Design the ring that makes the gas seal in a tube fitting, both on the tube and on the body. Distances are from the body's tip, outward positive.

1. Body seat: a cone 20° to the axis, 8.4 mm wide at the tip, narrowing to 6.47 mm.
2. Tube: annealed stainless, 6.35 ±0.08 mm.
3. Behind it, a hard driving ring has a 7.1 mm nose at +2.06 mm, tapering at 40° to the axis up to 7.9 mm. Its flange starts at +3.86 mm. The new ring must turn that nose inward onto the tube.
4. Tightening moves the driving ring's back 1.59 mm inward with 9 kN. The flange must not meet the new ring.
5. The surrounding chamber is 9.8 mm in diameter.
6. Vacuum to 414 bar at room temperature, less when hot, hydrogen included, -40 to 200 °C.
7. 20,000 a year.

This ring must deform onto the tube and live in hydrogen, so it is cold-drawn 316L with at least 12% nickel. Its outer cone is 15° to the axis, shallower than the seat's 20°, so the 7.1 mm nose touches first and seals on a narrow line. From there it can travel 0.64 mm before the cone fills the seat. That moves the nose in by 0.23 mm, enough to close on the smallest tube.

The nose keeps a land 0.3 mm wide instead of a knife edge. At the rear a 45° mouth, 8.2 mm wide, turns the driving nose inward. The 4.4 mm length puts the rear face 1.25 mm from the flange, and 0.3 mm of that remains after tightening.

It is turned nose first from round bar, with the rear mouth cut through the bore, so the parting blade leaves only the idle rear face. Electropolishing finishes it. It isn't tumbled, to protect the sealing cone.

The part in FreeCAD (millimetres):

```python
"""Front ferrule. Wedge ring that seals on seat and tube. Origin at its nose."""

from math import radians, tan

import FreeCAD as App
import Part
from FreeCAD import Vector

TUBE_BORE = 6.47  # takes annealed 1/4 inch tube to ASTM A269, in instrument grade: 6.35 +-0.08
FERRULE_D = 9.3
NOSE_D = 7.1
FRONT_L = 4.4
FRONT_ANGLE = 15  # shallower than the seat, so that the nose seals first
CAM_D = 8.2  # rear mouth of the front ferrule
CAM_ANGLE = 45


def rise(d0, d1, angle):
    """Height of a cone between two diameters, at an angle to the face."""
    return abs(d1 - d0) / 2 * tan(radians(angle))


def taper(d0, d1, angle):
    """Length of a cone between two diameters, at an angle to the axis."""
    return rise(d0, d1, 90 - angle)


FRONT_CONE_L = taper(NOSE_D, FERRULE_D, FRONT_ANGLE)
CAM_L = taper(TUBE_BORE, CAM_D, CAM_ANGLE)


def half_section(*corners):
    """Half section of a turned piece, from (diameter, height) corners."""
    points = [Vector(d / 2, 0, z) for d, z in corners]
    return Part.Face(Part.makePolygon(points + points[:1]))


ferrule = half_section(
    (TUBE_BORE, 0), (NOSE_D, 0), (FERRULE_D, FRONT_CONE_L), (FERRULE_D, FRONT_L),
    (CAM_D, FRONT_L), (TUBE_BORE, FRONT_L - CAM_L),
).revolve(Vector(0, 0, 0), Vector(0, 0, 1), 360)

result = ferrule
Part.show(result)
```
